- Fits on the shaft of a small motor and drives one wheel of a toy robot.
- Datum: the point on the motor's axis where the gears mesh; positive away from the motor.
- Motor shaft: 1 mm steel, knurled, ends at +0.1 mm.
- Mating gear: nylon, 32 teeth, module 0.3, pressure angle 14.5 degrees, 10.2 mm over the tips, 2.4 mm wide. Its axis crosses 6.95 mm away. One motor turn moves it by one tooth, and it must not drive the motor back. Turning clockwise, seen from the motor, must draw its teeth toward the motor.
- Free length: −6.6 to +5.5 mm, closed by a wall at each end.
- A fixed stop above the axis, 1.55 mm from it, spans +3.5 to +4.7 mm. It should catch the part if the gear tries to push it away, and stay clear otherwise.
- Up to about 3,600 rpm, greased. If the robot is pushed by hand, 18 N along the axis, either way.
- 400,000 a year.

One tooth per turn means a single start. With a 4.2 mm pitch diameter the lead angle is only about 4 degrees, so friction keeps the wheel from driving the motor. Acetal slides well on nylon and moulds accurately at this size.

The thread is 5.6 mm long and 4.8 mm over the tips. Its groove is 0.05 mm wider than nominal, for backlash.

The bore is 0.99 mm for a light press and runs 5.2 mm deep, through a plain hub on the motor's side. It is blind, so the shaft's end sets the position. An 18 N push toward the motor lands on a 0.8 mm web: 18 / 2.5 mm² is about 7 MPa in shear.

On the far side a 2.8 mm spigot runs 0.15 mm under the stop and ends just short of the wall, so it touches either only when forced. It is cored to 1.4 mm to keep the walls even. The mould parts along the axis, with a pin from each end.

The model, in FreeCAD:

```python
"""Worm. Single start, right hand; it meshes at z = 0, its hub points to the motor, and the shaft stops on the floor of its bore."""

import math
import FreeCAD as App
import Part
from FreeCAD import Vector

AXLE_Y = 2.8
PIN_CHAMFER = 0.2
MODULE = 0.3
PRESSURE_ANGLE = 14.5
DEDENDUM = 1.4
BACKLASH = 0.05
WORM_D, WORM_L, WORM_HUB_L, WORM_PRESS, WORM_CORE_D, WORM_WEB = 4.2, 5.6, 2.3, 0.01, 1.4, 0.8
SPIGOT_D, SPIGOT_L = 2.8, 2.6  # the worm's far end runs free, and meets the fixed stop or the far wall only when the wheel is forced
MOTOR_Y = -5.1
SHAFT_D = 1
SHAFT_L = 8
LEAD = math.pi * MODULE
WORM_FLOOR = MOTOR_Y + SHAFT_L - AXLE_Y

tip, root, slope = WORM_D / 2 + MODULE, WORM_D / 2 - DEDENDUM * MODULE, math.tan(math.radians(PRESSURE_ANGLE))
half = lambda radius: LEAD / 4 + BACKLASH / 2 + (radius - WORM_D / 2) * slope

profile = Part.makePolygon([
    Vector(root, 0, -half(root)),
    Vector(tip + 0.1, 0, -half(tip + 0.1)),
    Vector(tip + 0.1, 0, half(tip + 0.1)),
    Vector(root, 0, half(root)),
    Vector(root, 0, -half(root)),
])
helix = Part.Wire(Part.makeHelix(LEAD, LEAD, WORM_D / 2).Edges)
groove = helix.makePipeShell([profile], True, True)

worm = Part.makeCylinder(tip, WORM_L, Vector(0, 0, -WORM_L / 2))
worm.rotate(Vector(0, 0, 0), Vector(0, 0, 1), 45)
rims = [e for e in worm.Edges if isinstance(e.Curve, Part.Circle)]
worm = worm.makeChamfer(tip - root + 0.05, rims)
for turn in range(-4, 4):
    worm = worm.cut(groove.translated(Vector(0, 0, (turn + 0.5) * LEAD)))

hub_end = -WORM_L / 2 - WORM_HUB_L
worm = worm.fuse(Part.makeCylinder(root - 0.15, WORM_HUB_L, Vector(0, 0, hub_end)))
worm = worm.fuse(Part.makeCylinder(SPIGOT_D / 2, SPIGOT_L, Vector(0, 0, WORM_L / 2)))

bore_l = WORM_L + WORM_HUB_L
worm = worm.cut(Part.makeCylinder((SHAFT_D - WORM_PRESS) / 2, bore_l, Vector(0, 0, WORM_FLOOR - bore_l)))
mouth = [
    e for e in worm.Edges
    if abs(e.CenterOfMass.z - hub_end) < 1e-4 and isinstance(e.Curve, Part.Circle) and e.Curve.Radius < SHAFT_D / 2
]
worm = worm.makeChamfer(PIN_CHAMFER, mouth)
worm = worm.cut(Part.makeCylinder(WORM_CORE_D / 2, WORM_L + SPIGOT_L, Vector(0, 0, WORM_FLOOR + WORM_WEB)))

result = worm
Part.show(result)
```
